We need a see-through pane for a window in a steel machine hood. Put the datum at the window's centre, on the wall's inner face.

The opening is 666 × 338 mm with 4 mm corner radii. Six fixed studs, 4 mm in diameter, stand at x = 0 and ±333, y = ±177. They project 10.1 mm from the wall. On them also go a 1.9 mm steel clamping frame and lock nuts 5 mm high.

Above, a sliding skirt begins at y = 216; below, the wall ends at y = −188. The room is a workshop at 10 to 35 °C, and the pane should dim the view of the lamp inside. It carries no load but its own weight and wiping. Yearly need: 150.

Smoked acrylic dims the lamp, weighs about 0.9 kg at this size, and is laser-cut with clean edges in the same step as its holes.

Thickness follows from the studs: 10.1 − 1.9 − 5 leaves 3.2 mm, so the sheet is 3 mm. The outline is 698 × 370 mm, which laps the opening by 16 mm on every side and carries the stud holes inside that lap. Corners have a 3 mm radius.

Acrylic grows about 58 × 10⁻⁶ per K more than steel. Over the 377 mm from the centre to a corner stud, 25 K makes 0.55 mm. The holes are therefore 5.5 mm on 4 mm studs, with 0.75 mm free each way. Close holes would load the sheet at its edges and could crack it. The steel frame spreads the nuts' pressure.

CAD program (FreeCAD, mm):

```python
"""Rear pane."""

import FreeCAD as App
import Part
from FreeCAD import Vector

PANE_T = 3
REAR_WINDOW, WINDOW_LAP = (666, 338), 16
PANE_HOLE = 5.5


def pair(distance, middle=0):
    return (middle - distance / 2, middle + distance / 2)


def row(count, pitch, middle=0):
    return [middle + pitch * (k - (count - 1) / 2) for k in range(count)]


size = REAR_WINDOW
width, height = size[0] + 2 * WINDOW_LAP, size[1] + 2 * WINDOW_LAP

sheet = Part.makeBox(width, height, PANE_T, Vector(-width / 2, -height / 2, 0))
corners = [e for e in sheet.Edges if e.BoundBox.ZLength > PANE_T / 2]
sheet = sheet.makeFillet(3, corners)

bores = [
    Part.makeCylinder(PANE_HOLE / 2, PANE_T + 2, Vector(x, y, -1))
    for x in row(3, size[0] / 2)
    for y in pair(size[1] + WINDOW_LAP)
]
sheet = sheet.cut(bores)

result = sheet
Part.show(result)
```
